This piece holds the outer bearing of an exoskeleton's knee, 19 × 6 mm, its middle 5 mm outward of the rope's plane. It stands on two metal posts whose tops lie 4 mm outward: one 52.5 mm hipward of the knee axis and 14 forward with a 7 mm socket and M4 thread, the other at 53 and 57.5 with a 5 mm socket and M3. Both sockets are 3.2 mm deep. The yoke that bears the posts rises past their tops behind them, its face 58 mm hipward, with a 1.5 mm root radius on the second post.

The bearing pushes hipward with 1,400 N, and with up to 1,070 N more in any direction across the axis. A pulley of 40 mm radius turns below, its rim up to 2.8 mm outward; within 30 mm of the axis it stays inward of the rope's plane. A lid's skin lies at 7.7 mm, open round the axis. It also holds a roller's 4 mm axle end (20 hipward, 43.7 forward), the lid's M5 screw and 12 mm foot (34, 52, and 5.5 outward), and three M3 cover screws on a 32 mm circle, the first 4° rearward of footward. Ten a year.

Between pulley and lid there are 4.9 mm, so the cheek is a 3 mm plate, 1.2 mm above the rim and 0.7 mm under the lid. Only the 24 mm bearing boss rises above it, and it also centres the lid.

The 1,070 N loads a post most when it acts square to the other post's leg. The near post then takes (1,400 × 57.5 + 1,070 × 78.2) / 41.9 = 3.92 kN along its leg, and the far one (1,400 × 14 + 1,070 × 54.3) / 29.1 = 2.67 kN. The spigots take that in shear, 161 MPa over 24.4 mm² and 234 MPa over 11.4 mm², where 7075-T6 yields near 290 MPa. The countersunk screws only hold the plate down. The near leg is 9 to 11 mm wide and the far one 5.5 to 7.5.

Milled 7075 suits these stresses. Bearing seat and spigots are cut in one set-up, so that the bearing stands true to the posts. Short spurs on the far leg reach the roller and the lid's screw, and three lobes on the boss take the cover's screws.

The model, in CadQuery:

```python
"""Knee cheek. Carries the outer bearing. Two spigots place it in the yoke's posts and take the shear, and two screws hold it down."""

import math
import cadquery as cq

PITCH_R = 35  # the rope's radius on the pulley
LEAD_IN = 0.4
MILL_R = 3.2
ROOT_R = 1.5
EAR_AT = (-34, 52)
LID_BOSS_Z, LID_BOSS_D = 5.5, 12  # the lid's foot under its M5 screw
COVER_PCD, COVER_SCREW_ANGLE, COVER_POST_D = 32, -4, 6.4
YOKE_X = -58
POSTS = [((-52.5, 14), 10.4, 7, 4), ((-53, 57.5), 8, 5, 3)]  # the place and diameter of each, the cheek's spigot in it, and its screw
CHEEK_Z, CHEEK_T, CHEEK_LEGS, SPUR_W, SPIGOT_H, SPIGOT_PLAY, ROOT_RELIEF = 4, 3, (9, 5.5), 4.5, 2.5, 0.02, 0.4
SEAT_BOSS_D, SEAT_LIP_D, EAR_BOSS_D, AXLE_EYE_D = 24, 16.5, 9, 7.5
BEARING_D = 19
BEARING_RING_W = 6
OUTER_BEARING_Z = 5
BEARING_GRIP = 0.02
ROPE_D = 3
ROLLER_X = -20
ROLLER_D = 14
ROLLER_PLAY = 0.2
AXLE_END_D = 4


def polar(radius, angle, centre=(0, 0)):
    return centre[0] + radius * math.cos(math.radians(angle)), centre[1] + radius * math.sin(math.radians(angle))


def belt(a, b):
    """A plate of the cheek's thickness inside a belt round two circles. A circle is (centre, radius)."""
    (at_a, r_a), (at_b, r_b) = a, b
    dx, dy = at_b[0] - at_a[0], at_b[1] - at_a[1]
    heading = math.degrees(math.atan2(dy, dx))
    side = 90 + math.degrees(math.asin((r_b - r_a) / math.hypot(dx, dy)))
    return (
        cq.Workplane("XY", origin=(0, 0, CHEEK_Z))
        .moveTo(*polar(r_a, heading - side, at_a))
        .lineTo(*polar(r_b, heading - side, at_b))
        .threePointArc(polar(r_b, heading, at_b), polar(r_b, heading + side, at_b))
        .lineTo(*polar(r_a, heading + side, at_a))
        .threePointArc(polar(r_a, heading + 180, at_a), polar(r_a, heading - side, at_a))
        .close()
        .extrude(CHEEK_T)
    )


def bar(a, b, width):
    return belt((a, width / 2), (b, width / 2))


def disc(at, d, z, height):
    return cq.Workplane("XY", origin=(*at, z)).circle(d / 2).extrude(height)


def turned(profile):
    """A solid of revolution about Z from (radius, z) corners."""
    return cq.Workplane("XZ").polyline(profile).close().revolve(360, (0, 0), (0, 1))


CHEEK_TOP_Z = CHEEK_Z + CHEEK_T
CHEEK_BOSS_Z, CHEEK_LIP_Z = CHEEK_Z - SPIGOT_H, OUTER_BEARING_Z + BEARING_RING_W / 2
CHEEK_BOSS_TOP_Z = CHEEK_LIP_Z + 1
COVER_SCREWS = [polar(COVER_PCD / 2, COVER_SCREW_ANGLE + 120 * k) for k in range(3)]
ROLLER_AT = (ROLLER_X, PITCH_R + (ROPE_D + ROLLER_D) / 2 + ROLLER_PLAY)
FAR_POST, FAR_POST_D, *_ = POSTS[1]


def cheek_plan():
    """A leg to each post, lobes for the cover's screws, and spurs on the far leg for the guide roller and the lid's ear."""
    along = cq.Vector(*FAR_POST).normalized()
    plan = disc((0, 0), SEAT_BOSS_D, CHEEK_Z, CHEEK_T)
    for (at, d, *_), width in zip(POSTS, CHEEK_LEGS):
        plan = plan.union(belt(((0, 0), width / 2 + 1), (at, width / 2)))
        plan = plan.union(disc(at, d + 0.4, CHEEK_Z, CHEEK_T))
    for at in COVER_SCREWS:
        plan = plan.union(bar((0, 0), at, COVER_POST_D))
    for at, d in ((ROLLER_AT, AXLE_EYE_D), (EAR_AT, EAR_BOSS_D)):
        root = along * along.dot(cq.Vector(*at))
        plan = plan.union(bar((root.x, root.y), at, SPUR_W))
        plan = plan.union(disc(at, d, CHEEK_Z, CHEEK_T))
    # a radius in every inside corner, as a cutter leaves it
    return plan.faces(">Z").wires().val().offset2D(MILL_R)[0].offset2D(-MILL_R)[0]


cheek = (
    cq.Workplane("XY", origin=(0, 0, CHEEK_TOP_Z))
    .add(cheek_plan())
    .toPending()
    .extrude(-CHEEK_T)
    .union(disc((0, 0), SEAT_BOSS_D, CHEEK_BOSS_Z, CHEEK_BOSS_TOP_Z - CHEEK_BOSS_Z))
    .cut(disc(EAR_AT, LID_BOSS_D + 2, LID_BOSS_Z, CHEEK_T))  # for the lid's foot
)

for at, _, spigot_d, thread in POSTS:
    spigot_r = (spigot_d - SPIGOT_PLAY) / 2
    spigot = turned([(0, 0), (spigot_r - 0.3, 0), (spigot_r, 0.3), (spigot_r, SPIGOT_H), (0, SPIGOT_H)])
    cheek = (
        cheek.union(spigot.translate((*at, CHEEK_BOSS_Z)))
        .copyWorkplane(cq.Workplane("XY", origin=(0, 0, CHEEK_TOP_Z)))
        .pushPoints([at])
        .cskHole(thread + 0.2, 2 * 1.12 * thread, 90)
    )

# a step clears the far post's root
step = cq.Workplane("XY", origin=(YOKE_X, FAR_POST[1], CHEEK_Z)).box(2 * ROOT_R, FAR_POST_D, ROOT_RELIEF, centered=(True, True, False))

seat_r, mouth_r = (BEARING_D - BEARING_GRIP) / 2, BEARING_D / 2 + LEAD_IN
seat = turned([
    (0, CHEEK_BOSS_Z),
    (mouth_r, CHEEK_BOSS_Z),
    (seat_r, CHEEK_BOSS_Z + mouth_r - seat_r),
    (seat_r, CHEEK_LIP_Z),
    (SEAT_LIP_D / 2, CHEEK_LIP_Z),
    (SEAT_LIP_D / 2, CHEEK_BOSS_TOP_Z),
    (0, CHEEK_BOSS_TOP_Z),
])

cheek = cheek.cut(step).cut(seat)
top = cq.Workplane("XY", origin=(0, 0, CHEEK_BOSS_TOP_Z))
cheek = cheek.copyWorkplane(top).pushPoints(COVER_SCREWS).hole(3)  # M3
cheek = cheek.copyWorkplane(top).pushPoints([ROLLER_AT]).hole(AXLE_END_D)

# the ear's boss is flush with the plate's edge, and its faces stay unmerged
cheek = cheek.union(disc(EAR_AT, EAR_BOSS_D, CHEEK_BOSS_Z, SPIGOT_H), clean=False)
cheek = cheek.copyWorkplane(top).pushPoints([EAR_AT]).hole(5, clean=False)

result = cheek
```
